- The piece closes the outer end of a V-shaped bracket under the moving deck of a test platform. Two legs push and pull on the V's sloping seats.
- Datum: underside of the bracket's level top plate, on the bracket's centre line.
- The seats, 15 mm thick, end in one plane that leans outward toward the top, 11.8° from vertical.
- In that plane, and measured along it, the seats' lower faces meet in a point 131 mm below the top plate and rise from it at 36.8° to each side.
- Two ribs, 20 mm thick, stand against the outside, centred 95 mm to each side.
- A leg loads its seat with 78 kN at worst, either way.
- Dry hall.
- Yearly need: 60.

Closing the V turns two plates in bending into a box, and the cheapest closure is a flat triangle of 12 mm S355, cut from plate and welded all round. It lies over the seats' ends and finishes flush with their lower faces, which leaves a straight seam on each flank.

The seats run square to this plane, so both flanks are cut square. The long top edge meets the level plate 11.8° off square. It is bevelled on the mill to sit flat, and is about 350 mm long.

If one leg's 78 kN went through this wall alone, the top edge would see 78,000 / (350 x 12) = 19 MPa. There are no holes.

CAD program (OpenSCAD, mm):

```openscad
// Outer gable, drawn lying flat: x runs across the bracket, y up the slope, and z outward from the seats' ends.
// The origin is on the centre line, 162.5 mm below the top plate's underside, measured along the slope.

$fn = 96;

TOP_TURN = 60;  // the top triangle against the base
LOWER_JOINT = [150, 1440, 205];  // centre of the cross, in a base corner's frame
UPPER_JOINT = [133, 1135, 1564];  // centre of the cross, in a top corner's frame
DECK_Z = 1850;
WALL_T = 12;
TUBE = 100;
PAD_T = 25;
V_PLATE_T = 20;
V_HALF = 88;
YOKE_H = 105;

function handed(v, hand) = [hand * v.x, v.y, v.z];

function turned(v, angle) = [
    v.x * cos(angle) - v.y * sin(angle),
    v.x * sin(angle) + v.y * cos(angle),
    v.z
];

LEG_SPAN = turned(handed(UPPER_JOINT, -1), -TOP_TURN) - LOWER_JOINT;
LEG_WAY = handed(turned(-LEG_SPAN / norm(LEG_SPAN), TOP_TURN), -1);  // from the upper cross into the leg
TUBE_Z = DECK_Z - TUBE;
V_TOP = TUBE_Z - PAD_T - V_PLATE_T;

TILT = atan(LEG_WAY.y / LEG_WAY.z);  // the gable against the vertical
LEG_DROP = norm([LEG_WAY.y, LEG_WAY.z]);

// Where a level of the corner's frame crosses the gable's inner face, measured up the slope.
function up_slope(level) = (level - UPPER_JOINT.z + V_HALF * sin(TILT)) / cos(TILT);

tip_y = (YOKE_H - LEG_WAY.x * UPPER_JOINT.x) / LEG_DROP;
corner_y = up_slope(V_TOP + WALL_T);
corner_x = (corner_y - tip_y) * LEG_DROP / LEG_WAY.x;

// An outline from the corners of its right half.
module symmetric(half) {
    polygon(concat(
        half,
        [for (i = [len(half) - 1 : -1 : 0]) if (half[i].x != 0) [-half[i].x, half[i].y]]
    ));
}

difference() {
    linear_extrude(WALL_T)
        symmetric([[0, tip_y], [corner_x, corner_y]]);

    // level top, under the top plate
    translate([0, up_slope(V_TOP), 0])
        rotate([-TILT, 0, 0])
            translate([-corner_x - WALL_T, 0, -WALL_T])
                cube([2 * (corner_x + WALL_T), 3 * WALL_T, 4 * WALL_T]);
}
```
